Two of these face each other in one reamed and anodised 6 mm bore, and air let in between them drives them apart; each swings a gripper jaw by its tail. Measured from the middle of the bore, where a 2 mm hole brings the air, the tail's rounded end waits at 4.93 mm and is pushed out to 6.57 mm. The bore is straight up to 5.4 mm.

At 6 bar the push is 17 N. The seal is a nitrile O-ring, 4.2 mm inside with 1 mm cord, and a spring of about 2 N has to return the piston, so drag counts. Air is filtered and may be dry. The aim is ten million strokes without service, and 2,000 pieces a year.

Low drag and dry air point to acetal, which slides on anodised aluminium with little grease. It is turned from rod in one chucking, so groove and guide diameter run true.

The diameter is 5.92 mm, 0.08 mm under the bore's nominal size. The length is 4.9 mm, which fills the room from the bore's middle to the waiting tail with a few hundredths to spare. A boss 2.5 mm across and 0.25 mm high stands on the inner face. Two pistons at rest therefore keep a 0.5 mm gap, and the air reaches nearly their whole faces at once.

The groove is 4.2 mm in diameter, which leaves 0.9 mm for the 1 mm cord: 10 percent squeeze, light enough for the weak return spring. It is 1.3 mm wide and ends 2.35 mm from the inner end. At full stroke that is 4.02 mm from the middle, so the ring stays 1.4 mm inside the straight bore. Both rims have 0.2 mm chamfers.

CAD program (build123d, mm):

```python
"""Piston."""

from build123d import *

PISTON_D, PISTON_L = 5.92, 4.9
BOSS_D, BOSS_L = 2.5, 0.25  # keeps the air gap between the pistons open
GROOVE_D, GROOVE_Z, GROOVE_W = 4.2, 1.05, 1.3  # squeezes the cord by 10 percent, 11 in the anodised bore
PISTON_EDGE = 0.2
FROM_BASE = (Align.CENTER, Align.CENTER, Align.MIN)

with BuildPart() as piston:
    with Locations((0, 0, BOSS_L)):
        Cylinder(PISTON_D / 2, PISTON_L - BOSS_L, align=FROM_BASE)
    chamfer(piston.edges().filter_by(GeomType.CIRCLE), PISTON_EDGE)
    Cylinder(BOSS_D / 2, BOSS_L, align=FROM_BASE)
    with BuildSketch(Plane.XZ):
        with Locations((GROOVE_D / 2, GROOVE_Z)):
            Rectangle(PISTON_D, GROOVE_W, align=Align.MIN)
    revolve(mode=Mode.SUBTRACT)

result = piston.part
```
